Two stacked transceiver ports each have a link lamp on the board behind them. Their light must show at the front, between the ports. Datum: port mouth, midline, board top; mm.

- Lamp tops are 1.2 up, at x ±7, y 67.5.
- The front panel has a triangular window, 2 wide and 2 tall, at x ±7, 12.25 up. Its rear face is at y 0.25.
- The connector fills y 57.6 to 63. Two square holes of 2.2 pass through it at x ±7, with floors 11.25 up. Between them is an air opening, 10 wide and 5 tall, centred at x 0, 12.25 up.
- Between the ports there is room from 9.3 to 15.2 up.
- A rear panel, inner face at y 72.25, is fitted afterwards.
- The part goes in from behind and must not rattle or creep out.
- Rated V-0.
- 64,000 a year.

Clear V-0 polycarbonate, injection moulded, carries both lights in one piece, which halves the handling at 64,000 a year.

Each pipe is 2 mm square and starts 0.25 mm behind the front panel. At the rear a 45° facet turns the light from a leg that reaches down to the lamp. The legs have 1° of draft and end 1.5 mm up, which leaves a gap of 0.3 mm over the lamp tops. Legs that ended 1.2 mm up would sit right on the lamps with no gap for tolerance, and could press on them.

Inside the connector's holes, 0.5 mm ribs stand 0.08 mm over the hole's width and 0.04 mm over its height. They crush on the way in and hold the part without glue. A bridge 1.5 mm high joins the pipes and comes up against the connector's rear face, which sets the depth. From the bridge a short tail runs back to y 72. It stops 0.25 mm short of the rear panel, so the pipes can't work out even if the ribs relax.

CAD program (FreeCAD, mm):

```python
"""Light pipe. Two pipes, each with a mirror facet over its lamp and crush ribs in the connector; a tail ends just short of the rear panel.
z = 0 is the floor of the connector's holes, 11.25 above the board top; x and y are as in the brief."""

import math

import FreeCAD as App
import Part
from FreeCAD import Vector

PEG_FIT = 0.08
PORT_H = 8.8
PORT_RISE = 15.2
CAGE_T, CAGE_L = 0.25, 72
PORT_Z = [CAGE_T + PORT_H / 2 + rise for rise in (0, PORT_RISE)]
MID_Z = sum(PORT_Z) / 2
STOP_Y = 47
TOWER_Y = STOP_Y + 10.6
TOWER_END = 63
PIPE_X, PIPE, PIPE_END, LED_H = 7, 2, 68.5, 1.2
LED_GAP = 0.3                                 # keeps the legs off the lamps
PIPE_HOLE, RIB_W = 2.2, 0.5
DRAFT = 1


def box_ahead(x, y, width, length, height):
    """Box centred on x, running from y towards the rear and up from z = 0."""
    return Part.makeBox(width, length, height, Vector(x - width / 2, y, 0))


leg_l = MID_Z - LED_H - LED_GAP - PIPE / 2
top = PIPE / 2
tip = top - leg_l * math.tan(math.radians(DRAFT))
leg = Part.makeWedge(-top, 0, -top, -tip, -tip, top, leg_l, top, tip, tip)
leg.rotate(Vector(0, 0, 0), Vector(1, 0, 0), -90)
leg.translate(Vector(PIPE_X, PIPE_END - PIPE / 2, 0))

profile = [(2 * CAGE_T, 0), (PIPE_END, 0), (PIPE_END - PIPE, PIPE), (2 * CAGE_T, PIPE)]
points = [Vector(PIPE_X - PIPE / 2, y, z) for y, z in profile]
bar = Part.Face(Part.makePolygon(points + points[:1])).extrude(Vector(PIPE, 0, 0))

side = bar.multiFuse([
    leg,
    box_ahead(PIPE_X, TOWER_Y, PIPE_HOLE + PEG_FIT, TOWER_END - TOWER_Y, RIB_W),
    box_ahead(PIPE_X, TOWER_Y, RIB_W, TOWER_END - TOWER_Y, PIPE_HOLE + PEG_FIT / 2),
])

bridge = box_ahead(0, TOWER_END, 2 * PIPE_X, PIPE, 0.75 * PIPE)
tail = box_ahead(0, TOWER_END, PIPE, CAGE_L - TOWER_END, 0.75 * PIPE)
pipe = bridge.multiFuse([
    tail,
    side,
    side.mirror(Vector(0, 0, 0), Vector(1, 0, 0)),
]).removeSplitter()

result = pipe
Part.show(result)
```
